A toy robot of 1.1 kg rolls on wheels hidden in its feet. This part is the outer half of the left sole, and may carry the whole 11 N during a step.

Datum: the foot's flat middle seam, with h outward from it, y forward and z up from the floor.

- Drive axle: 2 mm, turning, at y 38, z 15, ending at h 32. A 30 mm wheel runs at h 21 to 27.1.
- Idle axle: 2 mm, at y -27, z 7.5, ending at h 18. A 15 mm roller runs out to h 11.6.
- Ankle post: h -6.5 to 1.5, with two 4.5 mm eyes at y -12 and y 6, z 10. Four crush ribs in each eye, 4.1 mm across, grip what passes through.
- Gear case: a tube round the front eye's line, h 1.65 to 19.1, bore 4.9 widening to 5.3. Its body, at h 6.5 to 20.5, reaches down to z 3.5 between y 22 and 50.
- Inner half: sockets for whatever passes through the eyes, from h -6.65; screws at y -40.5 and 59.5, z 10.
- Silver foot upper: tucks inside, lower edge at z 14, rising from y 28 to about z 38 at the toe.

The outline may fill y -55 to 75 and h to 42. Make 60,000 a year.

Everything here is built up sideways from the seam, so the sole is one ABS injection moulding that opens to the seam, with 2 mm walls.

Two tapered pegs carry the ankle post. They run on to h -10, into the inner half's sockets, so the post's load is held at both ends of each peg instead of on a cantilever. Ribs form their shoulders: at h 1.65 behind the post, and at h 19.25 on the front peg, beyond the gear case's tube.

Blind bores in bosses carry the axles and stop them endways. The floor has a window for each wheel, with 0.3 to 0.4 mm beyond the wheel's outer face, so the sole itself rides 2 mm off the ground. Both windows run in to the seam, and the front one also clears the gear case.

The side wall stays low, 16 to 19 mm, and rises at the toe. Inside it, short ledges support the silver upper's edge. Two ribs, raised 0.9 mm, mark the toe; they stand across the mould's draw, so a slide that pulls forward forms them. Bosses at heel and toe take the screws.

The part in CadQuery (millimetres):

```python
"""Left sole outer, where it stands in the robot: the seam is at x = -51 and h runs toward -x; y and z are as in the brief."""

import math
import cadquery as cq


def rect(u0, v0, u1, v1):
    return [(u0, v0), (u1, v0), (u1, v1), (u0, v1)]


WALL = 2
DRAFT, PIN_DRAFT = 0.75, 0.6  # on ribs, bosses and windows
SKIN_DRAFT = 1.5
SHUT_DRAFT = 3.5  # on windows in a side wall, where the mould's halves shut on each other
PLAY = 0.15  # a side, between mouldings
SCREW_L = 8
PILOT_D = 1.9
BOSS_D = 4.2
SPIGOT = 1.0  # a boss enters its mate
OUTPUT_W = 3.8
GEAR_STEP = 2.2
GEAR_BORE_D = 2.15
CASE_FLOOR = 1.5
FOOT_STAGES = 4
SHIN_SEAM = 51
POST_X, POST_W, POST_PEGS = 48.5, 8, [(-12, 10), (6, 10)]
FOOT = [(2, -52, 72, 12, 90, 2.8), (14, -52, 72.5, 11.5, 90.5, 2.8), (22, -51, 70.5, 12.5, 89.5, 2.8), (30, -49, 66, 15, 87, 2.8),
    (38, -46.5, 57.5, 20.5, 81.5, 2.7), (46, -43, 47.5, 27, 75, 2.6), (54, -39, 36, 34, 68, 2.5)]
FOOT_START = 3.5
SOLE_RIM = [(-70, 19), (-42, 19, 3), (-37, 16, 3), (26, 16, 4), (31, 23, 10), (60, 47), (60, 70), (-70, 70)]
UPPER_HEM = [(-70, 14.3), (28.5, 14.3), (33.5, 22), (66, 49), (90, 49), (90, -10), (-70, -10)]  # tucks inside the sole
LEDGES = [([(-53, 14.3), (-46.5, 14.3)], 0.05), ([(-32, 14.3), (-19, 14.3)], 29.5), ([(13, 14.3), (26, 14.3)], 34),
    ([(46.5, 32.8), (58, 42.4)], 0.05)]  # ribs under that hem, each with its distance from the seam
TOE_RIBS, TOE_RIB_Z = (8, 21), (19, 33.5)
SOLE_SCREWS = [(-40.5, 10), (59.5, 10)]
WHEEL_D = 30
WHEEL_W = 6
WHEEL_X = 21.1
IDLER_D, IDLER_W = 15, 11.5
DRIVE_AXLE, IDLE_AXLE = (38, WHEEL_D / 2), (-27, IDLER_D / 2)
DRIVE_AXLE_L, IDLE_AXLE_L = 64, 36
FOOT_CASE_X = 6.5


def outline(points, h, grow=0.0):
    """A closed wire at height h through corners (y, z) or (y, z, radius), grown all round."""
    corners = [cq.Vector(p[0], p[1], 0) for p in points]
    sense = math.copysign(1, sum(a.cross(b).z for a, b in zip(corners, corners[1:] + corners[:1])))
    marks = []
    for k, (p, c) in enumerate(zip(points, corners)):
        a, b = (c - corners[k - 1]).normalized(), (corners[(k + 1) % len(corners)] - c).normalized()
        c = c + cq.Vector(a.y + b.y, -a.x - b.x, 0) * (sense * grow / (1 + a.dot(b)))
        if len(p) > 2:
            r, turn = max(p[2] + math.copysign(1, a.cross(b).z) * sense * grow, 0.1), math.acos(a.dot(b)) / 2
            mark = [c - a * (r * math.tan(turn)), c + (b - a).normalized() * (r / math.cos(turn) - r), c + b * (r * math.tan(turn))]
        else:
            mark = [c]
        marks.append([(q.x, q.y) for q in mark])
    path = cq.Workplane("YZ", origin=(SHIN_SEAM + h, 0, 0)).moveTo(*marks[0][0])
    for k, mark in enumerate(marks):
        if k:
            path = path.lineTo(*mark[0])
        if len(mark) == 3:
            path = path.threePointArc(mark[1], mark[2])
    return path.close().val()


def pocket(points, h0=-1, h1=60, draft=DRAFT, grow=0.0):
    """An outline, true size at h0, that widens toward h1."""
    more = abs(h1 - h0) * math.tan(math.radians(draft))
    return cq.Solid.makeLoft([outline(points, h0, grow), outline(points, h1, grow + more)], True)


def pin(place, d, h0, h1, draft=DRAFT):
    """A round from h0 to h1: d across at h0, narrowing by the draft."""
    base = cq.Plane(origin=(SHIN_SEAM + h0, *place), xDir=(0, 0.6, 0.8), normal=(1, 0, 0))
    cone = cq.Solid.makeCone(d / 2, d / 2 - (h1 - h0) * math.tan(math.radians(draft)), h1 - h0)
    return cone.moved(cq.Location(base))


def bore(place, d, h0, h1=60, draft=DRAFT):
    return pin(place, d, h0, h1, -draft)


def beyond(h=0.0, reach=500):
    """All that lies on the other side of the seam."""
    return cq.Workplane("YZ", origin=(SHIN_SEAM - reach, 0, 0)).rect(2 * reach, 2 * reach).extrude(reach + h)


def strip(path, width):
    """The outline of a band along a straight line."""
    (u0, v0), (u1, v1) = path
    length = math.hypot(u1 - u0, v1 - v0)
    u, v = (v1 - v0) / length * width / 2, (u0 - u1) / length * width / 2
    return [(u0 + u, v0 + v), (u1 + u, v1 + v), (u1 - u, v1 - v), (u0 - u, v0 - v)]


def arch(s, lo, hi, base, high, power, slope, tilt):
    """Half a section, from its base out to the given height, leaning in by the draft."""
    middle, half = (lo + hi) / 2, (hi - lo) / 2
    lean = min(slope * high, 0.6 * half)
    turns = [k * math.pi / 200 for k in range(201)]
    rise = [math.sin(t) ** (2 / power) if 0 < k < 200 else 0 for k, t in enumerate(turns)]
    fine = [cq.Vector(base + high * r, middle + (half - lean * r) * math.copysign(abs(math.cos(t)) ** (2 / power), math.cos(t)),
        s + tilt * high * r) for t, r in zip(turns, rise)]
    run = [0]
    for a, b in zip(fine, fine[1:]):
        run.append(run[-1] + (b - a).Length)
    points, i = [fine[0]], 0
    for k in range(1, 12):
        d = run[-1] * k / 12
        while run[i + 1] <= d:
            i += 1
        points.append(fine[i] + (fine[i + 1] - fine[i]) * ((d - run[i]) / (run[i + 1] - run[i])))
    points.append(fine[-1])
    ways = [cq.Vector(way * high, -lean, way * tilt * high).normalized() * (run[-1] / 12) for way in (1, -1)]
    return cq.Edge.makeSpline(points, tangents=ways, parameters=[float(k) for k in range(13)], scale=False)


def closed_end(row, depth):
    """Rows that close an end over a depth, flat with a rounded edge."""
    s, lo, hi, under, over, n = row
    rows = []
    for f in (0.15, 0.3, 0.45, 0.6, 0.75, 0.87, 0.95, 0.99, 1):
        drop, edge = 1 - math.sqrt(1 - f * f), depth * (1 - f)
        rows.append((s + depth * drop, lo + edge, hi - edge, under + edge, over - edge, n))
    return rows


def even(rows, count):
    """Rows at even steps, on curves that pass through the given ones and never overshoot them."""
    steps = [math.hypot(b[0] - a[0], max(abs(v - u) for u, v in zip(a[1:5], b[1:5]))) for a, b in zip(rows, rows[1:])]
    rates = [[(v - u) / h for u, v in zip(a, b)] for a, b, h in zip(rows, rows[1:], steps)]
    slopes = [rates[0], *([2 * p * q / (p + q) if p * q > 0 else 0 for p, q in zip(a, b)] for a, b in zip(rates, rates[1:])), rates[-1]]
    out = []
    for i in range(count):
        s, k = i * sum(steps) / (count - 1), 0
        while k < len(steps) - 1 and s > steps[k]:
            s, k = s - steps[k], k + 1
        t, h = s / steps[k], steps[k]
        out.append([(1 + 2 * t) * (1 - t) ** 2 * a + t * (1 - t) ** 2 * h * p + t * t * (3 - 2 * t) * b + t * t * (t - 1) * h * q
            for a, b, p, q in zip(rows[k], rows[k + 1], slopes[k], slopes[k + 1])])
    return out


def slope_at(rows, k, i):
    a, b = rows[max(k - 1, 0)], rows[min(k + 1, len(rows) - 1)]
    return (b[i] - a[i]) / (b[0] - a[0])


def foot_skin(wall=0.0, count=22):
    """A smooth solid through the foot's rows on one side of the seam, a wall inside them."""
    rows = [(r[0], *(r[i] + wall * math.hypot(1, slope_at(FOOT, k, i)) * (1 if i % 2 else -1) for i in range(1, 5)), r[5])
        for k, r in enumerate(FOOT)]
    first, last = rows[0], rows[-1]
    rows = [*closed_end((first[0] + wall, *first[1:]), max(FOOT_START - wall, 1)), *rows[1:-1], (last[0] + wall / 4, *last[1:])]
    rows, wires = even(rows, count), []
    for k, (s, lo, hi, under, over, n) in enumerate(rows):
        lean = math.tan(math.radians(SKIN_DRAFT)) * min(math.hypot(1, max(abs(slope_at(rows, k, i)) for i in (1, 2))), 4)
        base, tilt = SHIN_SEAM - 0.5 - 0.04 * wall, math.tan(math.radians(DRAFT)) * (1 - 2 * k / (count - 1))
        edge = arch(s, lo, hi, base, over - base, n, lean, tilt)
        wires.append(cq.Wire.assembleEdges([edge, cq.Edge.makeLine(edge.endPoint(), edge.startPoint())]))
    return cq.Workplane(obj=cq.Solid.makeLoft(wires))


def gear_level(k):
    return CASE_FLOOR + 0.4 + GEAR_STEP * k


def case_height(stages):
    return gear_level(stages - 1) + OUTPUT_W + 0.3


def sole_form():
    form = foot_skin()
    for h in TOE_RIBS:
        rib = (
            cq.Workplane("XY", origin=(SHIN_SEAM + h, 60, TOE_RIB_Z[0]))
            .box(3, 40, TOE_RIB_Z[1] - h / 8 - TOE_RIB_Z[0], centered=(True, True, False))
            .edges("|Y")
            .fillet(1.4)
        )
        form = form.union(foot_skin(-0.9).intersect(rib, clean=False), clean=False)
    return form.cut(pocket(SOLE_RIM), clean=False)


def sole_hollow():
    """The hollow takes in all beyond the seam but the spigots that cross it."""
    wheels, idlers = WHEEL_X + WHEEL_W + 0.4, IDLER_W + 0.4
    shoulders = [POST_X + POST_W / 2 + PLAY - SHIN_SEAM, FOOT_CASE_X + case_height(FOOT_STAGES) + PLAY]

    # wheel windows
    hollow = (
        foot_skin(WALL)
        .union(pocket(rect(DRIVE_AXLE[0] - 16, 1, DRIVE_AXLE[0] + 12, 7), wheels, -3, SHUT_DRAFT), clean=False)
        .union(pocket(rect(IDLE_AXLE[0] - 7.3, 1, IDLE_AXLE[0] + 7.3, 7), idlers, -3, SHUT_DRAFT), clean=False)
        .union(beyond(), clean=False)
    )

    # axle bearings
    hollow = (
        hollow.cut(bore(DRIVE_AXLE, 4.6, wheels - 0.2), clean=False)
        .cut(bore(IDLE_AXLE, 4.4, idlers - 0.2, 60, PIN_DRAFT), clean=False)
        .cut(pocket(rect(IDLE_AXLE[0] - 0.7, 1, IDLE_AXLE[0] + 0.7, 7), idlers + 0.5, 60, PIN_DRAFT), clean=False)
    )

    # the upper stands on these
    under_hem = cq.Workplane(obj=pocket(UPPER_HEM, draft=PIN_DRAFT, grow=-0.35))
    for line, h in LEDGES:
        hollow = hollow.cut(under_hem.intersect(pocket(strip(line, 3.2), h, 50, PIN_DRAFT), clean=False), clean=False)

    hollow = (
        hollow.union(pin(DRIVE_AXLE, GEAR_BORE_D + 0.1, wheels - 1, DRIVE_AXLE_L / 2 + 0.4), clean=False)
        .union(pin(IDLE_AXLE, GEAR_BORE_D + 0.05, idlers - 1, IDLE_AXLE_L / 2 + 0.2), clean=False)
    )

    # the bosses that screws cut into
    for p in SOLE_SCREWS:
        hollow = (
            hollow.cut(bore(p, BOSS_D, -SPIGOT, 60, PIN_DRAFT), clean=False)
            .union(pin(p, PILOT_D, -SPIGOT - 0.5, -SPIGOT + SCREW_L, PIN_DRAFT), clean=False)
        )

    # pegs that carry the ankle post
    for (y, z), h in zip(POST_PEGS, shoulders):
        hollow = (
            hollow.cut(bore((y, z), BOSS_D - 0.05, -10, 60, PIN_DRAFT), clean=False)
            .cut(pocket(rect(y - 0.6, 3, y + 0.6, z + 3.6), h, 60, PIN_DRAFT), clean=False)
        )
    return hollow


def make_right_sole_outer():
    """A shell: its outer form less its hollow."""
    return sole_form().union(beyond(-0.1, 450), clean=False).cut(sole_hollow(), clean=False)


def make_left_sole_outer():
    return make_right_sole_outer().mirror("YZ")


result = make_left_sole_outer()
```
